Each blade of a two-blade helicopter rotor hangs on a grip that turns on a 10 mm spindle to change pitch and takes 4 kN of outward pull at 1,200 rpm. Measured outward from the mast's axis, it holds a 10×22×6 mm ball bearing from 25.5 mm, a 10×24×9 mm thrust bearing from 53.5 mm, which takes the pull, and a 9×24×7 mm ball bearing from 66 mm; the blade fork's 23.98 mm spigot enters from 98 mm back to 81 mm and is held by an 8 mm cross bolt at 89 mm. An 8 mm wide pitch arm with M3 screws at 36 and 49 mm seats 14 mm off the spindle's axis, beside the grip, and pushes with about 100 N once a turn, in spray mist; we need 600 grips a year.

All bearings lie on one axis, so the grip is a turned 7075 sleeve, bored from both ends, then milled and anodised.

From the outer end a 24.02 mm bore runs in to 53.5 mm. It takes the thrust bearing, the outer ball bearing and the spigot. Its floor steps down to a 16 mm bore, and that shoulder passes the pull to the thrust bearing: 4,000 N on 251 mm² is 16 MPa.

The 30 mm body leaves a 3 mm wall, also about 16 MPa. At the cross bolt I thicken it to 32 mm, with flats 30.4 mm apart for head and nut. There the bolt bears on two walls of 3.2 mm: 4,000 / (2 × 8 × 3.2) = 78 MPa.

The pitch arm's flat lies 14 mm from the axis. Over the 16 mm bore that leaves 6 mm of metal for its M3 threads. Their holes break through into the bore, so the screws need thread locker, which holds them against the push at every turn and keeps the mist out. The flat runs on to 57 mm, 3.5 mm past the shoulder, and thins the wall there to 2 mm; it takes only 7 mm² from the section, which stays at about 16 MPa.

CAD program (FreeCAD, mm):

```python
"""Main grip. Origin: the middle of the spindle; the blade points along +x."""

import FreeCAD as App
import Part
from FreeCAD import Vector

LEAD_IN = 0.4
SLIP = 0.02
TIGHT = 0.01
GRIP_BOLT = 8
BEARINGS = {  # bore, outside, width, outside of the inner ring
    "6002": (15, 32, 9, 20.4), "6900": (10, 22, 6, 13.8), "609": (9, 24, 7, 14.4),
    "696": (6, 15, 5, 8.9), "6807": (35, 47, 7, 38.8), "3800": (10, 19, 8, 12.9), "MR105": (5, 10, 4, 6.8)}
GRIP_D, GRIP_FROM, GRIP_TO, GRIP_SEAT, ARM_SEAT, ARM_SCREWS = 30, 25.5, 98, 15.2, 14, (36, 49)
FORK_D = 32
FORK_FROM = 81
FORK_BOLT_X = 89
THRUST = (10, 24, 9)
THRUST_X = 53.5
X = Vector(1, 0, 0)
Y = Vector(0, 1, 0)
SIDES = (-1, 1)

_, outside, width, _ = BEARINGS["6900"]
r, collar = GRIP_D / 2, FORK_D / 2
bearing_r = (outside - TIGHT) / 2
thrust_r = (THRUST[1] + SLIP) / 2
bore_r = 16 / 2

# half section (x, radius), turned about the x axis
section = [
    (GRIP_FROM, r - 0.5),
    (GRIP_FROM + 0.5, r),
    (FORK_FROM - 2, r),
    (FORK_FROM, collar),
    (GRIP_TO - 0.5, collar),
    (GRIP_TO, collar - 0.5),
    (GRIP_TO, thrust_r + LEAD_IN),  # 51100, 609 and the fork's spigot
    (GRIP_TO - LEAD_IN, thrust_r),
    (THRUST_X, thrust_r),
    (THRUST_X, bore_r),
    (GRIP_FROM + width, bore_r),
    (GRIP_FROM + width, bearing_r),
    (GRIP_FROM + LEAD_IN, bearing_r),
    (GRIP_FROM, bearing_r + LEAD_IN),
]
points = [Vector(x, radius, 0) for x, radius in section]
outline = Part.Face(Part.makePolygon(points + points[:1]))
grip = outline.revolve(Vector(0, 0, 0), X, 360)

# seat of the pitch arm
grip = grip.cut(Part.makeBox(ARM_SCREWS[1] + 8, GRIP_D - ARM_SEAT, 2 * GRIP_D, Vector(0, -GRIP_D, -GRIP_D)))
for x in ARM_SCREWS:
    grip = grip.cut(Part.makeCylinder(3 / 2, 8, Vector(x, -ARM_SEAT, 0), Y))

# seats of the cross bolt
for s in SIDES:
    corner = Vector(FORK_FROM - 2, min(s * GRIP_SEAT, s * FORK_D), -GRIP_D)
    grip = grip.cut(Part.makeBox(GRIP_TO - FORK_FROM + 2, FORK_D - GRIP_SEAT, 2 * GRIP_D, corner))
grip = grip.cut(Part.makeCylinder(GRIP_BOLT / 2, 2 * FORK_D, Vector(FORK_BOLT_X, -FORK_D, 0), Y))

result = grip.removeSplitter()
Part.show(result)
```
